This panel closes one end of a sheet-steel hood over a small belt drive and keeps fingers off the pulley. Take the top of the base plate and the belt's centre plane as datums. The hood's inside runs from 98.5 mm on one side to 133.5 mm on the other and is 158.4 mm high, with upper bends of 1.5 mm inner radius. Through the panel pass both runs of a belt, together 60 mm wide, at 38 to 53 mm height, and a 6 mm cable at about 19 mm. Just 1 mm outside, a guard tunnel takes over, 110.5 mm wide inside and 72 mm high, centred on the belt. The hood is lowered over the finished drive and must stand on its own feet. The panel sees only hand pressure, in a dry room; 40 are made a year.

The belt is already in place when the hood comes down, so the opening cannot be a closed window: it is a gate, open at the bottom. It is 108 wide and 72 high. That keeps its edges 1.2 mm inside the tunnel's walls and its top level with the tunnel's, so only the 1 mm gap remains between the two guards, and the belt has 24 mm free on each side.

The outline fills the hood's section, 232 wide, with its upper corners rounded to 1.5 to follow the bends. That gives a close joint for welding, and the welded panel stiffens the hood's open end. The lower edge stays 1 mm above the base, so the hood bears on its feet alone.

Steel DC01, 1.52 mm thick, is ample for hand pressure and welds easily. The panel is a flat laser blank, powder coated together with the hood.

CAD program (FreeCAD, mm):

```python
"""Hood front."""

import FreeCAD as App
import Part
from FreeCAD import Vector

GA16 = 1.52
PL19 = 19.05
DECK = PL19
LIFT = (-10, 950)
FLOOR_Z = 214
GATE_W = 104
FINGER_GAP = 25  # ISO 13854: room for fingers between the hood and the furnace that comes down over it, at its lowest
HOOD_Y = (-100, 135)
HOOD_TOP = FLOOR_Z + LIFT[0] - FINGER_GAP
HOOD_GATE_H = 72


def about(half, middle=0):
    return middle - half, middle + half


def block(x, y, z):
    return Part.makeBox(x[1] - x[0], y[1] - y[0], z[1] - z[0], Vector(x[0], y[0], z[0]))


gate = True

top = HOOD_TOP - DECK - GA16
end = block((0, GA16), (HOOD_Y[0] + GA16, HOOD_Y[1] - GA16), (1, top))
corners = [
    e for e in end.Edges
    if abs(e.CenterOfMass.z - top) < 0.01 and abs(e.CenterOfMass.x - GA16 / 2) < 0.01
]
end = end.makeFillet(GA16, corners)
if gate:  # for the belt
    end = end.cut(block((0, GA16), about(GATE_W / 2 + 2), (0, HOOD_GATE_H)))

result = end
Part.show(result)
```
